Four level bars close the front of a rat's cab and sense its touch. Between them the paws need upright wires to find and grasp, on the same circuit.

- Bars: 2 mm copper, at heights of −37.5, −12.5, 12.5 and 37.5 mm from the window's middle, all in one upright plane.
- The window is 89 mm wide.
- The uprights should be no more than 30 mm apart at any height, over at least the middle 45 mm.
- They must be put on after the bars are fixed, without bending them.
- A pull of 5.9 N may bow a wire but must not break it.
- Ends must lie against a bar, where they can be soldered and can't prick the animal.
- Bare metal, wetted by saliva and washed daily.
- One per cab; 10 cabs a year.

Soft copper wire of 0.8 mm can be wound by hand round fixed 2 mm bars without moving them, and it solders to them. Its section is 0.50 mm², which at about 200 MPa breaks near 100 N. A pull across a taut run strains it harder than the pull itself, but soft copper yields at about 70 MPa, here 35 N, and bows. At that tension 5.9 N in mid-run is balanced at a slope of 5.9 / (2 × 35) = 0.084, which takes 0.4% of stretch; soft copper bears over 20%. So a 5.9 N pull only bows it, though the bow stays.

A single length zigzags between the top and bottom bars in six runs, each stepping 12 mm sideways. It covers 72 mm of the bottom bar and 48 mm of the top one, and neighbouring turns on the same bar are 24 mm apart, which is the widest gap.

Runs pass alternately behind and in front of the bars, so the wire wraps over each outer bar and lies against the two middle ones on its way. Bends have a 1.2 mm radius. Each end goes round the bottom bar and 2 mm up its other side, where the solder covers the tip.

The model, in OpenSCAD:

```openscad
// Front lacing. x is forward, y to the left and z up; the origin is level with the window's middle, 102 mm behind the bars' plane.

$fn = 96;

FRONT_WINDOW_Z = 0;
WIRE_D = 2;
BARS = 4;
BAR_PITCH = 25;
BAR_X = 102;
LACING_D = 0.8;
LACING_RUNS = 6;
LACING_PITCH = 12;
LACING_TAIL = 2;
BAR_Z = [for (k = [0 : BARS - 1]) FRONT_WINDOW_Z + (k - (BARS - 1) / 2) * BAR_PITCH];

// Thin wire wound up and down round the top and bottom bars; its tips lie against the bottom bar, under the solder.
function lacing_path() =
    let (
        clear = (WIRE_D + LACING_D) / 2 + 0.04,
        top = BAR_Z[BARS - 1] + clear,
        bottom = BAR_Z[0] - clear,
        runs = [
            for (k = [0 : LACING_RUNS - 1])
                let (y = (k - LACING_RUNS / 2) * LACING_PITCH, way = k % 2 == 1 ? 1 : -1)
                each [
                    [BAR_X + way * clear, y, way > 0 ? top : bottom],
                    [BAR_X + way * clear, y + LACING_PITCH, way > 0 ? bottom : top]
                ]
        ],
        first = runs[0],
        last = runs[len(runs) - 1],
        start = [2 * BAR_X - first[0], first[1], first[2]],
        end = [2 * BAR_X - last[0], last[1], last[2]]
    )
    [start + [0, 0, LACING_TAIL], start, each runs, end, end + [0, 0, LACING_TAIL]];

corners = lacing_path();
diameter = LACING_D;
radius = 1.5 * LACING_D;

// Unit direction of each straight leg; neighbouring legs are square to each other.
legs = len(corners) - 1;
dirs = [for (i = [0 : legs - 1]) (corners[i + 1] - corners[i]) / norm(corners[i + 1] - corners[i])];

// Direction of a ring's first point, carried round the bends without twist.
function carried(i) =
    i == 0 ? [0, 1, 0]
    : let (u = carried(i - 1)) u - (u * dirs[i]) * (dirs[i] + dirs[i - 1]);

// Circle of points round p, square to the direction t.
function ring(p, t, u) =
    let (v = cross(t, u))
    [for (j = [0 : $fn - 1]) p + diameter / 2 * (cos(j * 360 / $fn) * u + sin(j * 360 / $fn) * v)];

// Rings through the quarter bend at corner i.
function bend(i) =
    let (a = dirs[i - 1], b = dirs[i], u = carried(i - 1), steps = $fn / 4)
    [
        for (s = [0 : steps])
            let (t = 90 * s / steps)
            ring(
                corners[i] - radius * a + radius * (sin(t) * a + (1 - cos(t)) * b),
                cos(t) * a + sin(t) * b,
                u + (u * b) * ((cos(t) - 1) * b - sin(t) * a)
            )
    ];

module wire() {
    rings = [
        ring(corners[0], dirs[0], carried(0)),
        for (i = [1 : legs - 1]) each bend(i),
        ring(corners[legs], dirs[legs - 1], carried(legs - 1))
    ];
    n = $fn;
    last = (len(rings) - 1) * n;

    polyhedron(
        points = [for (r = rings) each r],
        faces = [
            [for (j = [0 : n - 1]) j],
            for (i = [0 : len(rings) - 2], j = [0 : n - 1])
                let (a = i * n, b = a + n, k = (j + 1) % n)
                each [[a + k, a + j, b + j], [a + k, b + j, b + k]],
            [for (j = [0 : n - 1]) last + n - 1 - j]
        ],
        convexity = 10
    );
}

wire();
```
